For the toy robot's right foot we need the half that faces the other foot. Datum: floor under the ankle; x from the seam toward the other foot, y back, z up. The mid-plane between the feet is at x 11.8, and this half must stay clear of it.

The outer half meets it at x 0 and brings two drilled spigots: one at y 0, z 15, 4.4 thick at the seam, 4.2 at its tip and 3.2 long; one at y −9.5, z 5, 3.6 thick and 1.3 long. A 2 × 6 screw with a 3.8 head goes into each from this side.

Round the upper spigot turns the leg's disc, 17.2 across and 6.6 thick, its web 1.8 thick. The 6.4 shin swings 35° each way. A rubber washer, 11.2 × 5 × 2, on the web must be squeezed by 0.5 against this half.

The foot carries up to 6 N and should be heavy, 20 g or more in all. 200,000 a year.

Zinc gives the weight in a small foot, and die casting gives thin walls and accurate faces for the rubber.

A 7.6 mm boss ends at x 2.4, half the web plus a washer squeezed from 2 to 1.5 mm. The same boss is bored for the long spigot. The bore is 0.1 mm deeper than the spigot, so the halves meet on their rim and the screw can't change the squeeze. Its head bears on the 1 mm floor behind the bore, which leaves 4.9 mm of thread in the spigot.

At the toe, a 5.6 mm boss stands on a rib from the sole. Both screw heads lie in wells of about 4.5 mm, open toward the other foot.

The disc's slot ends where the shin reaches 35°. The flank leans inward as it rises and stands about 10.3 mm out at the skirt, 1.5 short of the mid-plane. Everything draws along x.

The model, in build123d:

```python
"""Right foot inner."""

import functools
import math
from bisect import bisect
from itertools import accumulate
from build123d import *

DRAFT, RIB_DRAFT = 1.0, 0.6  # plastics
ZINC_DRAFT, ZINC_CORE_DRAFT = 1.2, 2.5  # die castings, outside and inside
FIT = 0.1  # between pieces that stay put
PLAY = 0.15  # a side, between pieces that move
LEAD_IN = 0.3
SCREW_D = 2.0
PILOT, ZINC_PILOT = 0.8, 0.9  # of the screw's diameter, at the mouth; in zinc the hole narrows from 1.8 to 1.7 at the screw's tip
SCREW_CLEAR = 0.3  # on the diameter
TIP_ROOM = 0.6
WELL_D = 4.8
SPIGOT_D = 3.6
ARCH_HALF = 10  # half width of the arch that sculpt can give a section; the toe's sections are level
RELIEF = 0.35  # height of cast ribs and pads
ANKLE_Z = 15
SHIN_D = 6.4
ANKLE_SWING = 35
DISC_R, DISC_T = 8.6, 6.6
DISC_WEB = 1.8
ANKLE_POST_D, ANKLE_BOSS_D, ANKLE_RING_D = 4.4, 7.6, 10
PAD_T = 2
PAD_SQUEEZE = 0.5
FOOT_HALF, FOOT_LEAN, FOOT_ROUND, FOOT_WALL = 9.9, 2.7, 2.6, 1.0
FOOT_TOP_R, FOOT_TOP_Y, HEEL_Y = 9.6, 0.5, 14
INSTEP = [(-9.5, 20.2), (-17, 0)]
BROW = [(-12.1, 13.2), (-2.9, 0)]  # the step behind the toe
TOE_Y = -8
TOE_ROWS = [(-3, 13.4, 0), (-2.6, 13.5, 5), (-1.2, 13.9, 8.7), (2, 13.9, 9.1), (5, 13.2, 9.1), (8, 11.8, 8.9), (10.4, 9.9, 8.2), (12, 7.9, 6.6), (12.9, 6.2, 3.6), (13.3, 5.4, 0)]  # height, half length, half width
TOE_ROOM_ROWS = [(-2, 12.4, 0), (-1.6, 12.5, 4.5), (-0.4, 12.8, 7.6), (2, 12.8, 8), (5, 12.1, 8), (7.7, 10.8, 7.8), (9.8, 9, 7.2), (11.1, 7.3, 5.8), (11.8, 5.8, 3.2), (12.2, 4.9, 0)]
TOE_FULLNESS = 2.8
SKIRT_H, FOOT_RIB_Z, FOOT_RIB_W, SIDE_DISC_AT, SIDE_DISC_D = 4, 8.9, 0.9, (3.8, 8.8), 8
INSTEP_PAD_W, INSTEP_PAD_Z, INSTEP_PAD_H = 8.4, 14.8, 5
TOE_SCREW_AT, FOOT_SCREW_L, ANKLE_SCREW_SEAT, TOE_SCREW_SEAT = (-9.5, 5), 6, 4.3, 3.1
FOOT_SCREWS = [(ANKLE_SCREW_SEAT, 0, ANKLE_Z), (TOE_SCREW_SEAT, *TOE_SCREW_AT)]


def tan(angle):
    return math.tan(math.radians(angle))


def sin(angle):
    return math.sin(math.radians(angle))


def cos(angle):
    return math.cos(math.radians(angle))


def rod(start, end, d, d_end=None):
    way = Vector(end) - Vector(start)
    plane = Plane(start, z_dir=way)
    plane = Plane(start, x_dir=plane.x_dir.rotate(Axis((0, 0, 0), way), 37), z_dir=way)
    return Solid.make_cylinder(d / 2, way.length, plane) if d_end in (None, d) else Solid.make_cone(d / 2, d_end / 2, way.length, plane)


def boss(tip, root, d, draft=DRAFT):
    """A round boss or hole, d across at its tip and wider toward its root."""
    return rod(tip, root, d, d + 2 * (Vector(root) - Vector(tip)).length * tan(draft))


def pilot(mouth, way, screw_d, depth, share=PILOT):
    """A blind hole for a thread-forming screw, with its lead-in."""
    mouth, way, d = Vector(mouth), Vector(way), share * screw_d
    return rod(mouth - way, mouth + way * depth, d + 2 * tan(RIB_DRAFT), d - 2 * depth * tan(RIB_DRAFT)) + rod(mouth - way * LEAD_IN, mouth + way * LEAD_IN, d + 3 * LEAD_IN, d - LEAD_IN)


def slab(u0, u1, v0, v1, r=0):
    with BuildSketch() as outline:
        with Locations(((u0 + u1) / 2, (v0 + v1) / 2)):
            RectangleRounded(abs(u1 - u0), abs(v1 - v0), r) if r else Rectangle(abs(u1 - u0), abs(v1 - v0))
    return outline.sketch


def polygon(*corners):
    face = Face(Wire.make_polygon(corners))
    return face if face.normal_at().Z > 0 else Face(Wire.make_polygon(corners[::-1]))


def drawn(outline, plane, wide, narrow, draft):
    """An outline drawn out along a plane's normal, from wide, where it has its size, to narrow."""
    length = abs(narrow - wide)
    solid = Solid.extrude_taper(outline.face(), (0, 0, length), draft) if draft else Solid.extrude(outline.face(), (0, 0, length))
    return (solid if narrow > wide else solid.mirror(Plane.XY)).moved(Location(plane.offset(wide)))


def prism(outline, y_wide, y_narrow, draft=DRAFT):
    """An outline in x and z, drawn along y."""
    return drawn(outline, Plane.XZ, -y_wide, -y_narrow, draft)


def side_prism(outline, x_wide, x_narrow, draft=DRAFT):
    """An outline in y and z, drawn along x."""
    return drawn(outline, Plane.YZ, x_wide, x_narrow, draft)


def even(rows, count):
    """Rows at even steps, on curves that pass through the given ones and never overshoot them."""
    gaps = [math.dist(a, b) for a, b in zip(rows, rows[1:])]
    rates = [[(v - u) / h for u, v in zip(a, b)] for a, b, h in zip(rows, rows[1:], gaps)]
    slopes = [rates[0], *([2 * p * q / (p + q) if p * q > 0 else 0 for p, q in zip(a, b)] for a, b in zip(rates, rates[1:])), rates[-1]]
    run, out = [0, *accumulate(gaps)], []
    for i in range(count):
        k = bisect(run, s := run[-1] * i / count) - 1
        t, h = (s - run[k]) / gaps[k], gaps[k]
        out.append([(1 + 2 * t) * (1 - t) ** 2 * a + t * (1 - t) ** 2 * h * p + t * t * (3 - 2 * t) * b + t * t * (t - 1) * h * q for a, b, p, q in zip(rows[k], rows[k + 1], slopes[k], slopes[k + 1])])
    return [*out, rows[-1]]


def sculpt(rows, count, plane, way, past=1.0, draft=3, points=18):
    """One side of a flowing body, lofted through U-shaped sections that stand on a plane and start a little behind it.
    Rows: height at the side, height in the middle, half width, depth (0 closes the body), fullness (2 is an ellipse)."""
    sections = []
    for side_z, mid_z, half, depth, n in even([(*r[:3], r[3] + past if r[3] else 0, r[4]) for r in rows], count):
        fine = [(math.copysign(abs(cos(k / 2)) ** (2 / n), cos(k / 2)), abs(sin(k / 2)) ** (2 / n) if 0 < k < 360 else 0) for k in range(361)]
        run = [0, *accumulate(math.dist(a, b) for a, b in zip(fine, fine[1:]))]
        spots = []
        for k in range(points + 1):
            i = min(bisect(run, s := run[-1] * k / points) - 1, 359)
            u, w = (a + (b - a) * (s - run[i]) / (run[i + 1] - run[i]) for a, b in zip(fine[i], fine[i + 1]))
            x = u * half * (1 - tan(draft) * (w - 0.1))
            arch = max(1 - (x / ARCH_HALF) ** 2, 0) ** 2
            spots.append(plane.from_local_coords((x, side_z + (mid_z - side_z) * arch, way * (w * depth - past))))
        sections.append(Wire([Edge.make_spline(spots, parameters=list(range(points + 1)))]))
    skin = Shell.make_loft(sections).face()
    body = Solid(Shell([skin, Face(skin.outer_wire())]))
    return body if body.volume > 0 else Solid(body.wrapped.Complemented())


@functools.cache
def shoe(inset=0.0):
    """The upper of the shoe on the +x side, with leaning side and rounded edges; inset gives its room or its relief."""
    centre, heel = Vector(FOOT_TOP_Y, ANKLE_Z), Vector(HEEL_Y, 0)
    draft = ZINC_CORE_DRAFT if inset > 0 else ZINC_DRAFT
    with BuildSketch() as profile:
        with BuildLine():
            waist = Vector(HEEL_Y - 1.3, FOOT_RIB_Z)
            reach = waist - centre
            turn = math.degrees(math.atan2(reach.Y, reach.X) + math.acos(FOOT_TOP_R / reach.length))
            back = centre + Vector(cos(turn), sin(turn)) * FOOT_TOP_R
            ThreePointArc(back, centre + Vector(0, FOOT_TOP_R), centre + Vector(-cos(40), sin(40)) * FOOT_TOP_R)
            Polyline(centre + Vector(-cos(40), sin(40)) * FOOT_TOP_R, *INSTEP, heel, waist, back)
        make_face()
        fillet([v for v in vertices() if abs(v.Y - FOOT_RIB_Z) < 0.1], 30)
        fillet([v for v in vertices() if abs(v.X - INSTEP[0][0]) < 0.1], FOOT_ROUND + 0.5)
        fillet([v for v in vertices() if abs(v.Y - ANKLE_Z - FOOT_TOP_R * sin(40)) < 0.01 and v.X < 0], 1.2)
        offset(amount=tan(draft) - inset, kind=Kind.INTERSECTION)
    flank = Plane((FOOT_HALF - inset, 0, 0), z_dir=(cos(FOOT_LEAN), 0, sin(FOOT_LEAN)))
    with BuildPart() as upper:
        add(side_prism(profile.sketch, -1, FOOT_HALF + 1, draft))
        split(bisect_by=flank, keep=Keep.BOTTOM)
        edges_round = [e for e in upper.faces().sort_by(Axis.X)[-1].edges() if e.center().Z > 2.5]
        fillet(edges_round, FOOT_ROUND - inset)
    return upper.part


def ahead_of_brow(shift=0.0):
    """What the step behind the toe cuts off the upper."""
    (y0, z0), (y1, z1) = BROW
    run = Vector(y1 - y0, z1 - z0)
    a, b = Vector(y0 + shift, z0) - run * 0.3, Vector(y1 + shift, z1) + run * 0.3
    return side_prism(polygon(a, b, (-30, b.Y), (-30, a.Y)), FOOT_HALF + 2, -2, ZINC_DRAFT).translate((0, 0.25, 0))


def toe(rows, past):
    return sculpt([(z, z, half, depth, TOE_FULLNESS) for z, half, depth in rows], 30, Plane((0, TOE_Y, 0), x_dir=(0, 1, 0), z_dir=(1, 0, 0)), 1, past)


def above_sole(lift=0.0, draft=1.0):
    return side_prism(slab(-40, 40, lift - 2 * tan(draft), 40), -2, 14, draft)


def ankle_slot():
    """The slot in which the link swings; its two ends stop the shin."""
    reach, half = 2 * FOOT_TOP_R, SHIN_D / 2
    axis, out = Vector(sin(ANKLE_SWING), cos(ANKLE_SWING)), Vector(cos(ANKLE_SWING), -sin(ANKLE_SWING))
    near, far = out * half, out * half + axis * reach
    with BuildSketch() as slot:
        with Locations((0, ANKLE_Z)):
            Polygon(near, far, (-far.X, far.Y), (-near.X, near.Y), align=None)
            Circle(DISC_R + 0.3)
    return side_prism(slot.sketch, 0, DISC_T / 2 + PLAY, 2)


def foot_wells():
    return [boss((x, y, z), (12, y, z), WELL_D - 0.3, ZINC_CORE_DRAFT) + boss((0.5, y, z), (x + 1, y, z), SCREW_D + SCREW_CLEAR - 0.1, ZINC_CORE_DRAFT) for x, y, z in FOOT_SCREWS]


@functools.cache
def foot_skin():
    with BuildSketch() as flank:  # skirt, rib and disc
        add(slab(-15, 20, -2, SKIRT_H))
        add(slab(-15, 20, FOOT_RIB_Z - FOOT_RIB_W / 2 - 0.2, FOOT_RIB_Z + FOOT_RIB_W / 2 + 0.2))
        with Locations(SIDE_DISC_AT):
            Circle(SIDE_DISC_D / 2 + 0.2)
    with BuildSketch() as bell:  # the pad on the instep
        with Locations((0, INSTEP_PAD_Z)):
            Ellipse(INSTEP_PAD_W / 2, INSTEP_PAD_H)
        add(slab(-9, 9, 0, INSTEP_PAD_Z), mode=Mode.SUBTRACT)
    with BuildPart() as skin:
        add(shoe())
        for outline in flank.faces():
            add(shoe(-RELIEF) & side_prism(outline, -1, FOOT_HALF + 1, ZINC_DRAFT))
        add(shoe(-RELIEF) & prism(bell.sketch, -8, -14, 0))
        add(ahead_of_brow(), mode=Mode.SUBTRACT)
        add(toe(TOE_ROWS, 1))
        add(above_sole(), mode=Mode.INTERSECT)
    return skin.part


@functools.cache
def foot_half(inner):
    """The +x half of a foot. The inner half takes the screws' heads, the outer half their threads."""
    pad_x, (toe_y, toe_z) = DISC_WEB / 2 + PAD_T - PAD_SQUEEZE, TOE_SCREW_AT
    at_ankle, at_toe = (lambda x: (x, 0, ANKLE_Z)), (lambda x: (x, toe_y, toe_z))
    tip = pad_x + 0.8  # of the outer half's post, inside the inner half
    with BuildPart() as room:
        add(shoe(FOOT_WALL) - ahead_of_brow(FOOT_WALL + 0.4))
        add(toe(TOE_ROOM_ROWS, 1.5))
        add(above_sole(FOOT_WALL + 0.05, ZINC_CORE_DRAFT - 0.3), mode=Mode.INTERSECT)
        add(ankle_slot())
        add(boss(at_ankle(pad_x), at_ankle(12), ANKLE_BOSS_D if inner else ANKLE_RING_D, ZINC_CORE_DRAFT), mode=Mode.SUBTRACT)
        if not inner:
            add(boss(at_ankle(7.8), at_ankle(1), ANKLE_RING_D - 2.4, ZINC_CORE_DRAFT))
        add(boss(at_toe(-3), at_toe(12), 5.6 if inner else 3.8, ZINC_CORE_DRAFT), mode=Mode.SUBTRACT)
        if inner:
            add(side_prism(slab(toe_y - 2.8, toe_y + 2.8, -1, toe_z), 12, -3, ZINC_CORE_DRAFT), mode=Mode.SUBTRACT)
    with BuildPart() as half:
        add(foot_skin())
        add(room.part, mode=Mode.SUBTRACT)
        split(bisect_by=Plane.YZ)
        if inner:
            add(foot_wells(), mode=Mode.SUBTRACT)
            add([boss(at_ankle(tip + FIT), at_ankle(0), ANKLE_POST_D, ZINC_CORE_DRAFT), boss(at_toe(1.4), at_toe(-1), SPIGOT_D + 2 * FIT, ZINC_CORE_DRAFT)], mode=Mode.SUBTRACT)
        else:
            add([boss(at_ankle(-tip), at_ankle(8.2), ANKLE_POST_D - 2 * FIT, 1.8), boss(at_toe(-1.3), at_toe(0.5), SPIGOT_D, ZINC_CORE_DRAFT)])
            for (x, y, z), mouth in zip(FOOT_SCREWS, (tip, 1.3)):
                add(pilot((-mouth, y, z), (1, 0, 0), SCREW_D, mouth + FOOT_SCREW_L - x + TIP_ROOM, ZINC_PILOT), mode=Mode.SUBTRACT)
    return half.part


result = foot_half(True)
```
